Left half of a walking toy's gearbox, which also carries hips and arms.

- Datum: crank axis and seam; x outward, (y back, z up).
- Right half: meets it at x 0; screw wells at (-16.5, -5), (5.2, 24), (5.3, -12.4), with floors at x 6 and 7.1 mm rims that end at x 7.
- Motor, 20.1 mm across 15.1 mm flats: axis (-10.5, 32.4), tail at x 15.4. From the tail a 6.1 mm boss runs to x 16.9, and two tags, 6.6 mm before and behind the axis, to x 18.4.
- Gear pins, 1.5 mm, pressed into the right half, end at x -1.7: (-10.5, 21.9), (-10.5, 11.4), (0, 11.4). Gears end at x -9.9, -7.3, -4.7.
- Crank wheel, radius 9.35 mm over its teeth, ends at x -4.3; it must not creep outward when its clutch slips. Clutch: 11 mm across, from there to x 12.7. Crank hub: 6 mm.
- Hip pins, 4 mm, right through both halves and both legs: (0, -20), (11, -20); legs start at x 20.6. Worst load 140 N at x 29.8.
- Shoulder shaft, hollow 8.6 mm, from x 24.1: (15, 34).
- Torso sockets, 4.1 mm, on the seam, with mouths at: front (-25.1, 36), (-19.1, -20); back (19.3, 20), (19.3, -2). Circuit board at y 18.
- Greased; 100,000 a year.

So many seats in one piece call for a moulding. ABS is stiff and holds its size, and greased plain holes will do at these speeds. The shell is 17 mm deep with 1.6 mm walls.

The gears lie beyond the seam, so three long posts reach across to them. Only the pin of the last mesh has a close guide, 1.52 mm. The other two have 1.65 mm, because three close holes would fight over the scatter between pins. A further post stands behind the crank wheel and keeps it in mesh when the clutch slips.

The hip bosses run from x 10 to 20.4, which leaves the legs 0.2 mm. They hold each pin at x 16.2, where their drafted holes are narrowest. A hollow 8.2 mm stub carries the shoulder shaft until the torso is shut. The torso pegs are split along the seam, half on each side, so they need no slides. The board lies on collars round the rear two and on a rib between them.

The model, in build123d:

```python
"""Left gearbox half."""

import math
from functools import cache
from build123d import *

WALL = 1.6
RIB = 1.2
DRAFT = 1.0  # degrees, on shells
FINE_DRAFT = 0.7  # degrees, on ribs, posts and bores
CORNER = 0.8
SEAT = 0.1  # seats and cemented pegs
LEAD_IN = 0.3
PILOT_D, CLEARANCE_D, POST_D, POCKET_D, WELL_D = 1.8, 2.6, 4.4, 4.9, 7.1
SHOULDER_Z = 150
HIP_Y = -15
HIP_Z = 96
LINK_OFFSET = 11  # levelling link behind the leg's axes
CRANK_RISE = 20
BOARD_Y = 3
BOARD_SIZE = (36, 45, 1.2)
BOARD_PEGS = (136, 114)
BOARD_RIB_Z = 120
MODULE = 0.5
PINION = 10
WHEEL = 32
CRANK_WHEEL = 36
OUTPUT_PLAY = 0.08  # the last mesh of each train is set closer by this, since its bearings give way under load
WHEEL_T, PINION_T, STAGE = 2, 3, 2.6  # face widths, and the step from one wheel to the next
PIN_D = 2
GEAR_BOSS_D = 3.35
PIN_SEAT, PIN_GUIDE = 1.48, 1.52  # a gear's pin is pressed into a blind seat, and its other end is shut in a guide
PIN_GUIDES = (PIN_GUIDE, 1.65, 1.65)  # from the last mesh back: one close guide locates the cover, and the others take up the scatter of the pins' distances
MOTOR_FLATS = 15.1
MOTOR_L = 25
MOTOR_BOSS_D = 6.1
MOTOR_TAB_X = 6.6
CASE = [(-25, 42.5, 3), (21, 42.5, 3), (21, 28.5, 3), (12, 26, 2), (12, -11, 2), (17.5, -15, 3), (17.5, -26.5, 3), (-19, -26.5, 3), (-19, -14, 3), (-25, -8, 3)]
CASE_X, CASE_MEET = 17, 6
CASE_SCREWS = [(-16.5, -5), (5.2, 24), (5.3, -12.4)]
CASE_PEGS = [(-25, 36), (-19, -20), *((BOARD_Y + BOARD_SIZE[2] - HIP_Y, z - HIP_Z - CRANK_RISE) for z in BOARD_PEGS)]  # y of the face that the peg stands out of, z; at the back that face is the board's
CASE_PEG_D = 4
CASE_PEG_L = 5
CASE_COLLAR_D = 6
STUB_D, STUB_BORE, STUB_X = 8.2, 5.6, 39.5  # a stub in each shoulder shaft carries the arm until the torso is shut
WALK_TRAIN = [(CRANK_WHEEL, PINION, 90), (WHEEL, PINION, 180), (WHEEL, PINION, 90), (WHEEL, PINION, 90)]  # each wheel, the pinion that drives it, and the way to that
CRANK_HUB_D = 6
CRANK_HUB_X = 13.5
GEAR_PIN_X, GEAR_PIN_L = -17.7, 16
HIP_PIN_D = 4
HIP_HUB_D = 7.6
HIP_BOSS_X = 20.4
HIP_BOSS_L = 10.4
SIDE, FRONT, PLAN = Plane.YZ, Plane.XZ, Plane.XY  # sketch planes: (y, z) along x; (x, z) along -y; (x, y) along z
SUBTRACT = Mode.SUBTRACT


def slope(degrees):
    return math.tan(math.radians(degrees))


def turn(point, degrees):
    c, s = math.cos(math.radians(degrees)), math.sin(math.radians(degrees))
    return point[0] * c - point[1] * s, point[0] * s + point[1] * c


def rectangle(u0, v0, u1, v1, radius=0):
    return [(u0, v0, radius), (u1, v0, radius), (u1, v1, radius), (u0, v1, radius)]


def shifted(points, du, dv):
    return [(u + du, v + dv, *rest) for u, v, *rest in points]


def outline(points, grow=0.0):
    """The closed wire through corners (u, v) or (u, v, radius), moved outward by grow."""
    corners = [Vector(p[0], p[1]) for p in points]
    sense = math.copysign(1, sum(a.cross(b).Z for a, b in zip(corners, corners[1:] + corners[:1])))
    runs = []
    for k, corner in enumerate(corners):
        come, go = (corner - corners[k - 1]).normalized(), (corners[(k + 1) % len(corners)] - corner).normalized()
        bend = math.atan2(come.cross(go).Z, come.dot(go))
        corner += Vector(come.Y + go.Y, -come.X - go.X) * (sense * grow / (1 + come.dot(go)))
        radius = points[k][2] if len(points[k]) > 2 else 0
        if radius:
            radius = max(radius + grow * sense * math.copysign(1, bend), 0.2)
            lead = radius * math.tan(abs(bend) / 2)
            runs.append([corner - come * lead, corner + (go - come).normalized() * (radius / math.cos(bend / 2) - radius), corner + go * lead])
        else:
            runs.append([corner])
    edges = []
    for run, following in zip(runs, runs[1:] + runs[:1]):
        edges += [Edge.make_three_point_arc(*run)] if len(run) == 3 else []
        edges.append(Edge.make_line(run[-1], following[0]))
    return Wire(edges)


def prism(plane, points, start, end, draft=0.0, grow=0.0):
    """An outline drawn on plane and extruded from start to end; it narrows toward end by the draft."""
    first = plane.offset(start) * outline(points, grow)
    if not draft:
        return Solid.extrude(Face(first), plane.z_dir * (end - start))
    return Solid.make_loft([first, plane.offset(end) * outline(points, grow - abs(end - start) * slope(draft))], ruled=True)


def rounded(solid, way, radius):
    """The solid with a fillet round the face that lies furthest along way."""
    return solid.fillet(radius, solid.faces().sort_by(Axis((0, 0, 0), way))[-1].edges()) if radius else solid


def rod(plane, at, d, start, end, draft=0.0):
    """A round of diameter d at start, normal to plane; it narrows toward end by the draft."""
    base, length = axis_plane(plane, at, start, end), abs(end - start)
    return Solid.make_cone(d / 2, d / 2 - length * slope(draft), length, base) if draft else Solid.make_cylinder(d / 2, length, base)


def turned(profile, plane=PLAN, grow=0.0):
    """A profile of (radius, height) corners revolved about the plane's normal."""
    section = Plane(plane.origin, plane.x_dir, -plane.y_dir) * outline(profile, grow)
    return Solid.revolve(Face(section), 360, Axis(plane.origin, plane.z_dir))


def axis_plane(plane, at, start, end):
    return Plane(plane.from_local_coords((*at, start)), plane.x_dir * 0.8 + plane.y_dir * 0.6, plane.z_dir * math.copysign(1, end - start))


def peg(plane, at, d, root, tip, draft=FINE_DRAFT):
    """A drafted pin of diameter d at its root, with a lead-in at its tip."""
    length = abs(tip - root)
    r = d / 2 - length * slope(draft)
    return turned([(0, 0), (d / 2, 0), (r, length - LEAD_IN), (r - 0.7 * LEAD_IN, length), (0, length)], axis_plane(plane, at, root, tip))


def bore(plane, at, d, floor, mouth, draft=FINE_DRAFT):
    """A drafted hole of diameter d at its floor, with a lead-in at its mouth."""
    length = abs(mouth - floor)
    r = d / 2 + length * slope(draft)
    return turned([(0, 0), (d / 2, 0), (r, length - LEAD_IN), (r + 0.7 * (LEAD_IN + 0.1), length + 0.1), (0, length + 0.1)], axis_plane(plane, at, floor, mouth))


def beyond(plane, side=1, level=0.0):
    """All that lies on one side of a plane."""
    return prism(plane, rectangle(-300, -300, 300, 300), level, level + side * 300)


def stadium(u0, u1, width):
    return rectangle(u0 - width / 2, -width / 2, u1 + width / 2, width / 2, width / 2 - 0.1)


def train(start, stages):
    """The centres of a gear train, from its last wheel back to the motor."""
    centres = [start]
    for k, (wheel, pinion, way) in enumerate(stages):
        step = turn((MODULE * (wheel + pinion) / 2 - (0 if k else OUTPUT_PLAY), 0), way)
        centres.append((centres[-1][0] + step[0], centres[-1][1] + step[1]))
    return centres


def pilot(plane, at, meet, way, depth=7.5):
    return bore(plane, at, PILOT_D - 2 * depth * slope(FINE_DRAFT) + 0.04, meet + depth * way, meet)


def well(plane, at, meet, way, end=None):
    return rod(plane, at, WELL_D, meet + way, meet - 70 * way if end is None else end, -FINE_DRAFT)


def pocket(plane, at, meet, way):
    """The room for the driver and the head, the screw's hole, and the seat of the post."""
    return [rod(plane, at, POCKET_D, meet - WALL * way, meet - 75 * way, -FINE_DRAFT), rod(plane, at, CLEARANCE_D, meet - 2 * way, meet + 0.5 * way), rod(plane, at, POST_D + 2 * SEAT, meet, meet + 1.5 * way)]


CRANK_AT = (HIP_Y, HIP_Z + CRANK_RISE)
SHOULDER_AT = (-HIP_Y, SHOULDER_Z - CRANK_AT[1])  # from the crank axis
WALK_CENTRES = train((0, 0), WALK_TRAIN)
MOTOR_FACE_X = CASE_X - WALL - MOTOR_L
FIRST_WHEEL_X = MOTOR_FACE_X - 0.3 - WHEEL_T - PINION_T
CRANK_WHEEL_X = FIRST_WHEEL_X + 3 * STAGE - 0.2
MOTOR_OUTLINE = [(-11, 0, 10), (-7.7, -MOTOR_FLATS / 2, 1), (7.7, -MOTOR_FLATS / 2, 1), (11, 0, 10), (7.7, MOTOR_FLATS / 2, 1), (-7.7, MOTOR_FLATS / 2, 1)]


def gearbox_half(side):
    floor, motor = CASE_X - WALL, shifted(MOTOR_OUTLINE, *WALK_CENTRES[-1])
    gears = [(at, FIRST_WHEEL_X + k * STAGE) for k, at in enumerate(WALK_CENTRES[3:0:-1])]
    pivots = [(0, -CRANK_RISE), (LINK_OFFSET, -CRANK_RISE)]
    rear, board, board_pegs = CASE[3][0] - 1, BOARD_Y - HIP_Y, [z for y, z in CASE_PEGS if y > 0]
    board_rib = BOARD_RIB_Z - CRANK_AT[1]
    with BuildPart() as half:
        add(rounded(prism(SIDE, CASE, 0, side * CASE_X, DRAFT), (side, 0, 0), WALL))
        add(rounded(prism(SIDE, CASE, 0, side * floor, DRAFT, -WALL), (side, 0, 0), CORNER), mode=SUBTRACT)
        add([rod(FRONT, (0, z), CASE_PEG_D, -y + math.copysign(1.4, y), -y - math.copysign(CASE_PEG_L, y), 2) & beyond(SIDE, side) for y, z in CASE_PEGS])
        add([rod(FRONT, (0, z), CASE_COLLAR_D, -rear, -board) & beyond(SIDE, side) for z in board_pegs])  # the board lies on these collars, and on the rib between them
        add(prism(SIDE, rectangle(rear, board_rib - 0.8, board, board_rib + 0.8), 0, side * floor, FINE_DRAFT))
        add(peg(SIDE, SHOULDER_AT, STUB_D, side * CASE_X, side * STUB_X))
        add(rod(SIDE, SHOULDER_AT, STUB_BORE, side * floor, side * (STUB_X - WALL), FINE_DRAFT), mode=SUBTRACT)
        add([rod(SIDE, at, HIP_HUB_D, side * floor, side * end, DRAFT) for at in pivots for end in (HIP_BOSS_X, HIP_BOSS_X - HIP_BOSS_L)])
        add(rod(SIDE, (0, 0), CRANK_HUB_D + 3, side * floor, side * (CRANK_HUB_X + 0.3)))
        if side > 0:
            add([rod(SIDE, at, GEAR_BOSS_D, x + WHEEL_T + PINION_T + 0.2, x + WHEEL_T + PINION_T + 1.5) for at, x in gears])
            add([rod(SIDE, at, POST_D - 0.3, x + WHEEL_T + PINION_T + 1.5, floor, -FINE_DRAFT) for at, x in gears])
            add([rod(SIDE, at, POST_D, CASE_MEET, floor, -FINE_DRAFT) for at in CASE_SCREWS])
            add(rod(SIDE, (-7.8, 0), 3.2, CRANK_WHEEL_X + PINION_T + 0.2, floor, -FINE_DRAFT))  # keeps the crank wheel in mesh when the clutch slips
            add(prism(SIDE, motor, floor, floor - 3, grow=RIB + 0.4) - prism(SIDE, motor, floor, floor - 3, grow=SEAT))
            add([pilot(SIDE, at, CASE_MEET, 1, 9) for at in CASE_SCREWS], mode=SUBTRACT)
            add([bore(SIDE, at, d, GEAR_PIN_X + GEAR_PIN_L + 0.3, x + WHEEL_T + PINION_T + 0.2, 0) for (at, x), d in zip(gears, PIN_GUIDES[::-1])], mode=SUBTRACT)
            add([rod(SIDE, at, PIN_D + 0.1, GEAR_PIN_X + GEAR_PIN_L + 1.6, CASE_X, -FINE_DRAFT) for at, _ in gears], mode=SUBTRACT)
            add(prism(SIDE, shifted(stadium(1.5 - MOTOR_TAB_X, MOTOR_TAB_X - 1.5, MOTOR_BOSS_D + 0.3), *WALK_CENTRES[-1]), floor, CASE_X), mode=SUBTRACT)  # the motor's tags
        else:
            cradle = prism(SIDE, motor, -floor, MOTOR_FACE_X + 4, FINE_DRAFT, RIB + 0.3).cut(
                prism(SIDE, motor, MOTOR_FACE_X, 0, -FINE_DRAFT, 0.05), prism(SIDE, motor, -floor, 0, -FINE_DRAFT, -1.2), rod(SIDE, WALK_CENTRES[3], 18, -floor, 0, -FINE_DRAFT))
            add(cradle)
            add([rod(SIDE, at, GEAR_BOSS_D, x - 0.2, -floor, -FINE_DRAFT) for at, x in gears])
            add([rod(SIDE, at, POST_D, -CASE_X, GEAR_PIN_X - RIB, DRAFT) for at, _ in gears])
            add([well(SIDE, at, CASE_MEET, 1, -floor) for at in CASE_SCREWS])
            add([cut for at in CASE_SCREWS for cut in pocket(SIDE, at, CASE_MEET, 1)], mode=SUBTRACT)
            add([bore(SIDE, at, PIN_SEAT, GEAR_PIN_X, x - 0.2, 0) for at, x in gears] + [rod(SIDE, WALK_CENTRES[-1], 3, -CASE_X, -floor)], mode=SUBTRACT)
        add(rod(SIDE, (0, 0), CRANK_HUB_D + 0.1, -30, 30), mode=SUBTRACT)
        for mouth in (HIP_BOSS_X, HIP_BOSS_X - HIP_BOSS_L):
            add([bore(SIDE, at, HIP_PIN_D + 0.06, side * (CASE_X - WALL / 2), side * mouth) for at in pivots], mode=SUBTRACT)
    return half.part


@cache
def make_left_gearbox_half():
    return gearbox_half(1)


result = make_left_gearbox_half()
```
